- Central body of a six-arm spraying drone; it houses the electrics. Rain and spray; 3,000 a year.
- Datum: centre, in the arms' plane; x along one arm, −y forward; mm.
- Arms: octagonal tubes, 33 across flats, every 60°, inner ends at radius 61. M4 threads inside each upper flat at radii 92 and 126. A 4 mm drain hole in each lower flat at radius 68, 3.5 beside the axis, anticlockwise from above. Moment at radius 156: 63 N·m, proof 94. Leads with an XT60 plug pass inward; water must drain.
- Canopy rim corners: (±156, ±31), (±123, ±62), (±105, ±120), (±45, ±154). M3 screws at radius 145 above the arms, seats at z 37.
- Bottom cover at z −45: hexagonal opening 116 across flats, M3 at radius 71 between the arms.
- Controller plate at z 25: M3 at (±61.5, ±35.5).
- Leg pads at z −28, centred (±94, ±60): M4 on 34 × 32.
- Front camera panel: M3 at x ±31, z 5. Rear wall: lamp lens.

Six arm seats, a dry well and four leg pads in one piece call for a moulding. Glass-filled nylon gives it stiffness.

The skin is widest in the arms' plane, so the mould parts there and the ribs draw up and down. Steel cores form the six seats. Each arm's 63 N·m levers its tube about the roof at the seat's mouth, so the inner bolt, 64 mm further in, takes 63,000 × 64 / (64² + 30²) = 807 N.

The tube's upper flat is clamped to a land in the seat's roof, which takes out vertical play. Narrower lands guide the other flats. The bolts go in from above through bosses in the rib grid. The bosses below are hollow and drain the seat, and a 4 mm hole drains its inner end.

The skin is 2.2 mm, the seats' walls 1.9 mm and ribs 1.3 mm at their thinnest, with 0.6° of draft. A 22 mm way through the well's wall passes each plug. The hub's own threads are brass inserts.

CAD program (build123d, mm):

```python
"""Hub."""

import math
from build123d import *

ARMS = range(0, 360, 60)
DRAFT = 1
LEAST_DRAFT = 0.6  # ribs, bores and the hub's deep walls
M4_CLEAR = 4.5
M3_INSERT = 4
M4_INSERT = 5
INSERT_L = 6
GASKET_GAP = 2
HUB_R = 156
HUB_QUARTER = [(HUB_R, 31, 0), (123, 62, 0), (HUB_R, -31, 60), (HUB_R, 38, 60)]  # along an arm, beside it, that arm's angle
HUB_TOP, HUB_KNEE, HUB_BOTTOM, HUB_BEVEL = 28, -28, -45, 17
HUB_WALL = 2.2
RIB, RIB_TOP = 1.3, 25
LONG_RIBS, RING_RIBS = (-28, -14, 0, 14, 28), (75, 92, 109)
WELL_FLATS, WELL_SCREW_R = 116, 71
BEVEL_FINS = range(5, 40, 10)
SOCKET_FLATS, SOCKET_LAND, ROOF_LAND = 39.4, 6, 11
ROOT_BOLTS, ROOT_BOSS, ROOT_CORE, ROOT_SEAT = (92, 126), 12.4, 7.6, 20.5
ARM_DRAIN_R, ARM_DRAIN_Y, ARM_DRAIN = 68, 3.5, 4  # lets out what runs in along a folded arm
GRILLE_SLOT, GRILLE_PITCH = 5, 7
SHELF, SHELF_Z = [(16, 98), (33, 130)], 22  # right half of the flat decks fore and aft
PAD_X = 94
PAD_HOLES = (34, 32)
PAD_BAY = (70, 170, 37, 83)
BLANK_Z = 8
BLANK_SCREW_X = 31
BLANK_DROP = 3
LENS, LENS_Z = [(8, -9), (14, 9)], 13
CABLE_WAY = 22
INNER_FLATS = 33
INNER_PLAY = 0.2
INNER_FROM = 61
LEG_Y = 60
CANOPY_WALL = 2
CANOPY_SCREW_R = 145
CANOPY_SEAT_H = 9


def lean(height, angle=DRAFT):
    return abs(height) * math.tan(math.radians(angle))


def swung(x, y, angle):
    c, s = math.cos(math.radians(angle)), math.sin(math.radians(angle))
    return x * c - y * s, x * s + y * c


def both_sides(half):
    """The whole outline from its right half, anticlockwise."""
    return [*half, *[(-x, y) for x, y in half[::-1] if x]]


def oblong(x0, x1, y0, y1):
    return [(x0, y0), (x1, y0), (x1, y1), (x0, y1)]


def regular(flats, sides):
    """A regular outline with a flat square to x."""
    return [swung(flats / 2 / math.cos(math.pi / sides), 0, (k + 0.5) * 360 / sides) for k in range(sides)]


def inset(outline, by):
    """An anticlockwise outline with every side moved inward."""
    moved = []
    for before, corner, after in zip([outline[-1], *outline], outline, [*outline[1:], outline[0]]):
        a, b = (Vector(p[1] - q[1], q[0] - p[0]).normalized() for p, q in ((before, corner), (corner, after)))
        point = Vector(corner) + (a + b) * (by / (1 + a.dot(b)))
        moved.append((point.X, point.Y))
    return moved


def drafted(outline, *levels, on=Plane.XY):
    """A flat-sided loft of one outline through levels (height, inset)."""
    rings = [[on.from_local_coords((x, y, z)) for x, y in inset(outline, by)] for z, by in sorted(levels)]
    sides = [(low[k - 1], low[k], high[k], high[k - 1]) for low, high in zip(rings, rings[1:]) for k in range(len(outline))]
    return Solid(Shell([Face(Wire.make_polygon(corners)) for corners in (rings[0][::-1], *sides, rings[-1])])).fix()


def turned(*profile, on=Plane.XY):
    """A revolve of (diameter, height) corners about the plane's normal."""
    with BuildPart() as body:
        with BuildSketch(Plane(on.origin, x_dir=on.x_dir, z_dir=-on.y_dir)):
            Polygon(*[(d / 2, z) for d, z in profile], align=None)
        revolve(axis=Axis(on.origin, on.z_dir))
    return body.part


def rod(*steps, on=Plane.XY):
    """A solid revolve through (diameter, height) steps."""
    return turned((0, steps[0][1]), *steps, (0, steps[-1][1]), on=on)


def boss(d, tip, root, on=Plane.XY, angle=LEAST_DRAFT):
    """A drafted post or core pin: d at its tip, thicker toward its root."""
    (low, low_r), (high, high_r) = sorted([(tip, d / 2), (root, d / 2 + lean(root - tip, angle))])
    return Solid.make_cone(low_r, high_r, high - low, on.offset(low))


def upright(x, y, z=0):
    return Plane((x, y, z), x_dir=(1, 0, 0), z_dir=(0, 0, 1))


def along_x(x=0, y=0, z=0):
    return Plane((x, y, z), x_dir=(0, 1, 0), z_dir=(1, 0, 0))


HUB_CORNERS = [swung(*corner) for corner in HUB_QUARTER]
HUB_OUTLINE = both_sides([(x, -y) for x, y in HUB_CORNERS[::-1]] + HUB_CORNERS)
HUB_FACE = HUB_CORNERS[-1][1]
QUARTERS = [(1, -1), (1, 1), (-1, 1), (-1, -1)]
PAD_SCREWS = [(sx * PAD_X + i * PAD_HOLES[0] / 2, sy * LEG_Y + j * PAD_HOLES[1] / 2) for sx, sy in QUARTERS for i, j in QUARTERS]
COVER_SCREWS = [swung(WELL_SCREW_R, 0, a + 30) for a in ARMS]
CANOPY_Z = HUB_TOP + GASKET_GAP
POST_TOP = CANOPY_Z + CANOPY_SEAT_H - CANOPY_WALL


def on_hub_face(z):
    """A place on the hub's front wall: x across, y up the wall, z out of it."""
    return Pos(0, -lean(HUB_TOP - z, LEAST_DRAFT) - HUB_FACE, z) * Rot(90 - LEAST_DRAFT, 0, 0)


def inverted(x, y, z=0):
    return Plane((x, y, z), x_dir=(1, 0, 0), z_dir=(0, 0, -1))


def insert_hole(d, depth, on):
    """The seat of a heat-set insert, cored on below it with draft."""
    return rod((d - 2 * lean(depth - INSERT_L, LEAST_DRAFT), -depth), (d, -INSERT_L), (d, 0.5), on=on)


BLANK_SCREWS = [on_hub_face(BLANK_Z) * Pos(x, -BLANK_DROP) for x in (BLANK_SCREW_X, -BLANK_SCREW_X)]
LENS_PLACE = Rot(0, 0, 180) * on_hub_face(LENS_Z)


def tube_socket(floor, mouth, clamped=False):
    """The drafted room for an inner tube along x, with an undrafted land on its upper, lower and two side flats. A clamped tube lies against a wider land in the roof."""
    flats, half = INNER_FLATS + INNER_PLAY, INNER_FLATS / 2
    side = (half + INNER_PLAY / 2, SOCKET_LAND)
    roof, sole = ((half, ROOF_LAND), (half + INNER_PLAY, SOCKET_LAND)) if clamped else (side, side)
    lands = [[swung(*p, 90 * k) for p in oblong(at, flats, -width / 2, width / 2)] for k, (at, width) in enumerate((side, roof, side, sole))]
    axis = along_x(z=(roof[0] - sole[0]) / 2)
    with BuildPart() as room:
        add(drafted(regular(flats, 8), (floor, -0.05), (mouth, -0.05 - lean(mouth - floor, LEAST_DRAFT)), on=axis))
        add([drafted(land, (floor, 0), (mouth, 0), on=along_x()) for land in lands], mode=Mode.SUBTRACT)
        add(drafted(regular(flats, 8), (mouth - math.copysign(4, mouth - floor), 0.2), (mouth, -0.3 - lean(mouth - floor, LEAST_DRAFT)), on=axis))
    return room.part


def on_arms(shapes):
    return [Rot(0, 0, a) * shape for a in ARMS[:2] for shape in shapes]


def hub_ribs(tip, root):
    """The rib grid and the well's wall in the hub's first quarter, thinnest at tip."""
    levels = (tip, 0), (root, -lean(root - tip, LEAST_DRAFT))
    strips = [oblong(WELL_FLATS / 2, HUB_R + 5, y - RIB / 2, y + RIB / 2) for y in LONG_RIBS]
    strips += [oblong(r - RIB / 2, r + RIB / 2, -lean(r, 30) - 0.3, lean(r, 30) + 0.3) for r in RING_RIBS]
    strips += [oblong(ROOT_BOLTS[1] - RIB / 2, ROOT_BOLTS[1] + RIB / 2, LONG_RIBS[0] + 0.5, LONG_RIBS[-1] - 0.5)]
    strips += [[swung(*p, 30) for p in oblong(WELL_FLATS / 2, HUB_R - HUB_BEVEL - 2.5, -RIB / 2, RIB / 2)]]
    bosses = [boss(ROOT_BOSS, tip, root, on=upright(r, 0)) for r in ROOT_BOLTS] + [boss(8, tip, root, on=upright(*COVER_SCREWS[0]))]
    return [drafted(regular(WELL_FLATS + 2 * HUB_WALL, 6), *levels), *on_arms([drafted(strip, *levels) for strip in strips] + bosses)]


def socket_shadow(way):
    """An arm socket and what it hides from the mould half on that side."""
    a, b = regular(SOCKET_FLATS, 8)[:2]
    half = [(a[0] + lean(60, LEAST_DRAFT), a[1] - 60), a, b]
    return drafted([(y, way * z) for y, z in both_sides(half)][::way], (WELL_FLATS / 2, lean(HUB_R - INNER_FROM, LEAST_DRAFT)), (HUB_R + 5, 0), on=along_x())


def hub_skin():
    """Widest in the plane of the arms, where the mould parts."""
    return drafted(HUB_OUTLINE, (HUB_BOTTOM, HUB_BEVEL), (HUB_KNEE, 0), (0, -lean(HUB_TOP, LEAST_DRAFT)), (HUB_TOP, 0))


def hub_upper_cells():
    knee, deck = lean(HUB_TOP - HUB_KNEE, LEAST_DRAFT), HUB_WALL / 2
    with BuildPart() as cells:
        add(drafted(HUB_OUTLINE, (HUB_BOTTOM + 6, HUB_BEVEL - HUB_WALL), (HUB_KNEE + 1, HUB_WALL + knee), (HUB_TOP + 1, HUB_WALL)))
        Box(HUB_R, HUB_R, 200, align=(Align.MIN, Align.MIN, Align.CENTER), mode=Mode.INTERSECT)
        add(drafted(HUB_OUTLINE, (HUB_BOTTOM, HUB_BEVEL - 0.5), (deck, HUB_BEVEL)), mode=Mode.SUBTRACT)
        add(drafted(oblong(*PAD_BAY), (HUB_BOTTOM, -HUB_WALL - 0.5), (deck, -HUB_WALL)), mode=Mode.SUBTRACT)
        add(drafted(both_sides(SHELF), (0, -HUB_WALL - 0.3), (SHELF_Z + HUB_WALL + 1, -HUB_WALL)), mode=Mode.SUBTRACT)
        add(on_arms([socket_shadow(1)]), mode=Mode.SUBTRACT)
        add(drafted(oblong(BLANK_SCREW_X - 4, BLANK_SCREW_X + 4, HUB_FACE - 8.5, HUB_FACE), (HUB_BOTTOM, -0.7), (BLANK_Z + 1, 0)), mode=Mode.SUBTRACT)
        add(hub_ribs(RIB_TOP, HUB_BOTTOM), mode=Mode.SUBTRACT)
    return cells.part


def hub_lower_cells():
    below, deck = HUB_BOTTOM - 1, -HUB_WALL / 2
    with BuildPart() as bay:
        add(drafted(oblong(*PAD_BAY), (below, -0.5), (deck, 0)))
        add(drafted(HUB_OUTLINE, (below, HUB_WALL - 0.2), (deck, HUB_WALL + 0.3)), mode=Mode.INTERSECT)
    with BuildPart() as cells:
        add(drafted(HUB_OUTLINE, (below, HUB_BEVEL + HUB_WALL - 0.5), (deck, HUB_BEVEL + HUB_WALL)))
        add([bay.part, drafted(both_sides(SHELF), (deck - 1, -0.3), (SHELF_Z + 1, 0))])
        Box(HUB_R, HUB_R, 200, align=(Align.MIN, Align.MIN, Align.CENTER), mode=Mode.INTERSECT)
        add(hub_ribs(below, HUB_TOP), mode=Mode.SUBTRACT)
        add([boss(9.2, HUB_KNEE, 0, on=upright(x, y)) for x, y in PAD_SCREWS if x > 0 < y], mode=Mode.SUBTRACT)
        x, y = max(PAD_SCREWS)
        add(drafted(oblong(x + 1, x + 10, y - 3, y + 5), (HUB_KNEE, 0), (0, -0.3)), mode=Mode.SUBTRACT)  # joins the outermost boss to the wall
        grille = [oblong(HUB_R - HUB_BEVEL + 1, HUB_R - 3.5, k * GRILLE_PITCH - GRILLE_SLOT / 2, k * GRILLE_PITCH + GRILLE_SLOT / 2) for k in range(-2, 3)]
        add(on_arms([drafted(slot, (below, -0.2), (deck, 0.3)) for slot in grille]))
        add(on_arms([socket_shadow(-1)]), mode=Mode.SUBTRACT)
    return [cell for cell in cells.solids() if cell.volume > 0.75 * cell.area]  # slimmer ones would be fins of steel


def arm_seat():
    """The room for an arm in the hub, and its cable way through the wall of the well."""
    with BuildPart() as seat:
        add(tube_socket(INNER_FROM - 0.3, HUB_R + 0.8, clamped=True))
        add(boss(CABLE_WAY - 0.1, WELL_FLATS / 2 - 4, INNER_FROM, on=along_x()))
    return seat.part


def arm_drain():
    return boss(ARM_DRAIN, 2 - INNER_FLATS / 2, -SOCKET_FLATS / 2 - 1, on=upright(ARM_DRAIN_R, ARM_DRAIN_Y))


def hub_quarter():
    fin = [(HUB_FACE - HUB_BEVEL - 0.5, HUB_BOTTOM + 0.5), (HUB_FACE - 12, HUB_BOTTOM + 0.5), (HUB_FACE - 1.5, HUB_KNEE - 5), (HUB_FACE - 1.2, HUB_KNEE + 0.5)]
    with BuildPart() as fins:
        add([drafted(oblong(x - 1, x + 1, 100, HUB_R), (HUB_BOTTOM, 0), (0, -lean(HUB_BOTTOM))) for x in BEVEL_FINS])
        add(drafted(fin, (0, 0), (50, 0), on=along_x()), mode=Mode.INTERSECT)
    with BuildPart() as quarter:
        add(hub_skin())
        Box(HUB_R + 1, HUB_R + 1, 200, align=(Align.MIN, Align.MIN, Align.CENTER), mode=Mode.INTERSECT)
        add(fins.part)
        add(drafted(oblong(*PAD_BAY), (HUB_BOTTOM - 1, -1), (HUB_KNEE, -0.6)), mode=Mode.SUBTRACT)
        add([insert_hole(M4_INSERT, 26, inverted(x, y, HUB_KNEE)) for x, y in PAD_SCREWS if x > 0 < y], mode=Mode.SUBTRACT)
        add(drafted(regular(WELL_FLATS, 6), (HUB_BOTTOM - 1, -0.1), (0, 0.4), (HUB_TOP + 1, 0.1)), mode=Mode.SUBTRACT)
        add([hub_upper_cells(), *hub_lower_cells()], mode=Mode.SUBTRACT)
    return quarter.part


def lens_window():
    return drafted(both_sides(LENS), (-HUB_WALL - 1, 0), (1, -0.1), on=Plane(LENS_PLACE))


holes = [arm_seat(), arm_drain(), insert_hole(M3_INSERT, 15, upright(CANOPY_SCREW_R, 0, POST_TOP))]
holes += [insert_hole(M3_INSERT, 34, face) for face in (upright(*COVER_SCREWS[0], RIB_TOP), inverted(*COVER_SCREWS[0], HUB_BOTTOM))]
for r in ROOT_BOLTS:
    holes += [rod((M4_CLEAR, 1), (M4_CLEAR, ROOT_SEAT), (9.3, ROOT_SEAT), (9.5, HUB_TOP), on=upright(r, 0))]
    holes += [boss(ROOT_CORE, 1 - INNER_FLATS / 2, HUB_BOTTOM - 1, on=upright(r, 0))]  # cores the lower boss and drains the seat
windows = [insert_hole(M3_INSERT, INSERT_L + 0.5, Plane(place)) for place in BLANK_SCREWS] + [lens_window()]
for sx, sy in QUARTERS:  # coring of the blocks behind the front and rear walls; the front ones hold the camera blank's inserts
    windows += [drafted(regular(4.2, 4), (HUB_BOTTOM - 1, -0.55), (0 if sy < 0 else BLANK_Z - 1, 0), on=upright(sx * BLANK_SCREW_X, sy * (HUB_FACE - 4.9)))]
quarter = hub_quarter()
half = [quarter, quarter.mirror(Plane.YZ)]
with BuildPart() as hub:
    add(half + [Rot(0, 0, 180) * side for side in half] + [boss(8, POST_TOP, SOCKET_FLATS / 2 - 1, on=upright(*swung(CANOPY_SCREW_R, 0, a))) for a in ARMS])
    add([Rot(0, 0, a) * hole for a in ARMS for hole in holes] + windows, mode=Mode.SUBTRACT)

result = hub.part
```
